Please design the tube that slides between the fixed housing and the inner tube of a three-part mast. Heights are from this tube's own foot; x and y are from its axis.

The housing leaves a clear bore of 62 mm in x and 52 mm in y. The inner tube is 44 mm square, centred at x −5. Beside it, on the +x side, a 44 mm pulley, 6 mm wide, must turn flat against the wall. Its 10 mm axle sits in that wall, 25 mm below the tube's top. A 1 mm clip between pulley and wall holds the pulley on it, and a 2 mm guide plate hangs between the pulley and the inner tube. Allow about 1 mm of sliding play everywhere.

A stop shoe, 40 mm high, must be fixed inside the +x wall with its middle at 1,410 mm and y 3.8, out of a torch's reach. Closed, the foot stands 95 mm above the housing's foot, and the top must stay below the housing's 1,785 mm. The tube rises 1,330 mm and should keep 300 mm in the housing. An off-centre sheet bends it with 200 Nm. 3,000 a year.

The inner tube needs 46 mm of bore one way. The other way it needs the same 46 mm, 2 mm for the guide plate and 8 mm for the pulley with its clip and play, 56 mm in all. Stock precision tube of 60 × 50 × 2 mm gives exactly that and leaves 1 mm a side in the housing, so nothing has to be formed. I take it in S235.

At 200 Nm about its weaker axis (6,800 mm³) the stress is about 30 MPa. A thicker wall would only take room from the pulley.

The length is 1,660 mm. Closed, the top stands at 1,755 mm, under the housing's rim. Raised, 360 mm stays inside.

The tube is sawn and drilled in a jig, with two holes in the +x wall only. One, 10.2 mm wide and 25 mm below the top, takes the pulley's axle. The other is 8 mm wide, at 1,410 mm, right over the stop shoe. A plug weld through it fixes the shoe from outside, and can be dressed flush so that the tube still slides.

The model, in CadQuery:

```python
"""Middle section."""

import cadquery as cq

PIN_D = 10
MIDDLE = (60, 50)
SECTION_WALL = 2
SECTION_R = 3
SECTION_OFF = -5
MIDDLE_TOP = 1790
FORK_H = 58
FOOT_PIN_AT = (5, 67)
GUIDE_PLATE_L = 230
BLOCK = 20, 10, 40  # stop shoe: width, thickness, height
CABLE_D = 3.2
PULLEY_INSET = 25
ANCHOR_AT = 12
AXLE_HOLE = 10.2
PLUG_D = 8  # holes that plug welds fill
FORK_Z = FOOT_PIN_AT[1] + PIN_D / 2
MIDDLE_Z = FORK_Z + FORK_H
MIDDLE_L = MIDDLE_TOP - MIDDLE_Z
STOP_Z = MIDDLE_TOP - GUIDE_PLATE_L - BLOCK[2]
SHOE_AT = ANCHOR_AT - CABLE_D - BLOCK[0] / 2
MIDDLE_PLUG = SHOE_AT - SECTION_OFF, STOP_Z + BLOCK[2] / 2 - MIDDLE_Z


def box_stock(w, h, wall, r, length):
    outer = cq.Workplane("XY").rect(w, h).extrude(length).edges("|Z").fillet(r)
    inner = (
        cq.Workplane("XY")
        .rect(w - 2 * wall, h - 2 * wall)
        .extrude(length)
        .edges("|Z")
        .fillet(r - wall)
    )
    return outer.cut(inner)


tube = box_stock(*MIDDLE, SECTION_WALL, SECTION_R, MIDDLE_L)
seat = 0, MIDDLE_L - PULLEY_INSET
holes = (
    cq.Workplane("YZ", origin=(MIDDLE[0] / 2, 0, 0))
    .moveTo(*seat)
    .circle(AXLE_HOLE / 2)
    .moveTo(*MIDDLE_PLUG)
    .circle(PLUG_D / 2)
    .extrude(5, both=True)
)

result = tube.cut(holes)
```
